We need the floor and sides of a sweeper's litter drawer, 200 a year; flat end plates close it front and back. Four loose bins, each 154 wide, 700 long and 290 high, stand in it side by side with 1,000 N of wet litter. The drawer hangs on two telescopic slides with mounting bars whose inner faces are 632 apart, centred 590 above the road. It passes between chassis rails 640 apart, over an axle drive that reaches 304 above the road, and under a plate at 700. A lip seal hangs from that plate and needs a flat rim to wipe, from 321 to 333 out from the centreline on each side. The end plates' outer faces are 760 apart.

Wet litter and grit would soon go through paint, so this is 304 stainless, 1.5 thick. Floor, both walls and both rims are one laser-cut blank with four folds, which leaves no seam along the floor's two sides to leak.

At 632 wide it meets the slide bars and keeps 4 to each rail. Inside are 629, against 623.5 for four bins with 2.5 gaps. The floor lies at 335, 31 above the axle drive, and the rim at 693, 7 under the plate. Each rim turns outward to 336, so the seal's whole track lies on it, and the fold stiffens the wall's free edge.

With the end plates welded in, the floor is held on four sides. As a stiff plate under 1,000 N it would see about 0.376 × 0.0021 × (632 / 1.5)² = 140 MPa, and sag by 0.062 × 0.0021 × 632⁴ / (193,000 × 1.5³) = 32. That is some 20 times its thickness, so even at rest it carries mostly like a membrane, which a drawer floor may do. The stress is then lower, and the sag, with edges that can draw in, is about (0.0021 × 632⁴ / (5.6 × 193,000 × 1.5))^(1/3) = 6. Three times the load, on bumps, makes it about 9, which still leaves 22 over the axle drive.

The length is 757, which leaves 1.5 for each end plate.

The part in CadQuery (millimetres):

```python
"""Hopper tub. Origin on the centreline, on the floor's underside at the front end, 335 above the road; y runs to the back."""

import cadquery as cq

HOPPER_L = 760
HOPPER_W = 632
HOPPER_Z = 335
HOPPER_TOP = 693
HOPPER_T = 1.5

HOPPER_H = HOPPER_TOP - HOPPER_Z


def make_hopper_tub():
    t = HOPPER_T
    x = HOPPER_W / 2
    return (
        cq.Workplane("XZ")
        .moveTo(0, 0)
        .lineTo(x - 2 * t, 0)
        .tangentArcPoint((x, 2 * t), relative=False)
        .lineTo(x, HOPPER_H - 2 * t)
        .tangentArcPoint((x + t, HOPPER_H - t), relative=False)
        .lineTo(x + 20, HOPPER_H - t)
        .lineTo(x + 20, HOPPER_H)
        .lineTo(x + t, HOPPER_H)
        .tangentArcPoint((x - t, HOPPER_H - 2 * t), relative=False)
        .lineTo(x - t, 2 * t)
        .tangentArcPoint((x - 2 * t, t), relative=False)
        .lineTo(0, t)
        .mirrorY()
        .extrude(-(HOPPER_L - 2 * t))
        .clean()
    )


result = make_hopper_tub()
```
